Beside each motor shaft in a robot, a catch pin must be guided and its solenoid held. Take the pin's axis, where it meets the housing's flat deck, as the origin. The pin has a 5 mm stem and a head 12 mm wide and 3 mm high, which rises from below the deck to 4 mm above it. A toothed wheel turns 1.5 to 3 mm above the deck, and its tips come within 3.3 mm of the axis. When caught, it pushes the head sideways with up to 147 N, plus the blow. The solenoid, 20 mm long and 12 mm wide, stands over the pin with its centre 29.5 mm up and its mounting face 6.3 mm from the axis, away from the wheel; it has two M2 threads 10 mm apart. From 15 mm up, circuit boards leave a slot 14 mm wide. 9,000 a year.

The sideways blow decides the shape. The raised head enters a 12.5 mm pocket, 4 mm deep, whose wall backs it after 0.25 mm in a hard blow. Above it 8 mm of bore guides the stem close to the wheel, so that it hardly bends. This part overhangs the wheel with 1.5 mm of air.

Behind the pin a 4 mm upright rises to 37 mm and carries the solenoid by two M2 screws. It is 12 mm wide, so it passes the slot between the boards.

Two ears, 7 mm high, widen the foot to 26 mm. Each has a hole for a dowel, which takes the side load, and one for an M3 screw.

In side view all of this is one profile. At 9,000 a year I saw lengths from a 6061-T6 section, mill away the sides above the ears, and drill.

CAD program (CadQuery, mm):

```python
"""Brake block."""

import cadquery as cq

CLEAR = {2: 2.4, 3: 3.4, 4: 4.5, 5: 5.5, 6: 6.6, 10: 11}
SLIP = 0.02
LEAD_IN = 0.5
DOWEL_D = 3


class SOLENOID:
    length, width, axis, holes, stroke, pin = 20, 12, 6.3, 10, 4, 5


class CATCH:
    stem, pocket, top = 5, 12.5, 14.5


class BLOCK:
    nose, toe, wall, half, ears = -4.5, -2, 4, 13, 7
    top, high, screws, dowels, rows = 12, 37, 7.3, 1.3, 9.8


SOLENOID_Z = CATCH.top + SOLENOID.pin + SOLENOID.length / 2


def underside(z=0):
    """A workplane at height z that faces down."""
    return cq.Workplane(cq.Plane(origin=(0, 0, z), xDir=(1, 0, 0), normal=(0, 0, -1)))


def block_holes(x):
    return [(x, side * BLOCK.rows) for side in (1, -1)]


def block_profile():
    """Foot, guide of the catch pin, which overhangs the ratchet, and upright for the solenoid."""
    b, front, back = BLOCK, SOLENOID.axis, SOLENOID.axis + BLOCK.wall
    return [(b.toe, 0), (back, 0), (back, b.high), (front, b.high), (front, b.top), (b.nose, b.top), (b.nose, SOLENOID.stroke + 0.5), (b.toe, SOLENOID.stroke + 0.5)]


b = BLOCK
beside = (
    cq.Workplane("XY", origin=(0, 0, b.ears))
    .pushPoints([(0, side * (SOLENOID.width + b.half) / 2) for side in (1, -1)])
    .box(2 * b.half, b.half, b.high, centered=(True, True, False))
)
block = (
    cq.Workplane("XZ")
    .polyline(block_profile())
    .close()
    .extrude(b.half, both=True)
    .cut(beside)
    # pocket and guide of the catch pin
    .copyWorkplane(underside())
    .circle(CATCH.pocket / 2)
    .cutBlind(-SOLENOID.stroke)
    .copyWorkplane(underside(SOLENOID.stroke))
    .pushPoints([(0, 0)])
    .cskHole(CATCH.stem, CATCH.stem + 2 * LEAD_IN, 90, depth=b.top - SOLENOID.stroke)
    # screws and dowels of the foot
    .copyWorkplane(underside())
    .pushPoints(block_holes(b.screws))
    .hole(CLEAR[3], b.ears)
    .copyWorkplane(underside())
    .pushPoints(block_holes(b.dowels))
    .cskHole(DOWEL_D + SLIP, DOWEL_D + SLIP + 2 * LEAD_IN, 90, depth=b.ears)
    # screws of the solenoid
    .copyWorkplane(cq.Workplane("YZ", origin=(SOLENOID.axis + b.wall, 0, SOLENOID_Z)))
    .pushPoints([(0, side * SOLENOID.holes / 2) for side in (1, -1)])
    .hole(CLEAR[2], b.wall)
)

result = block
```
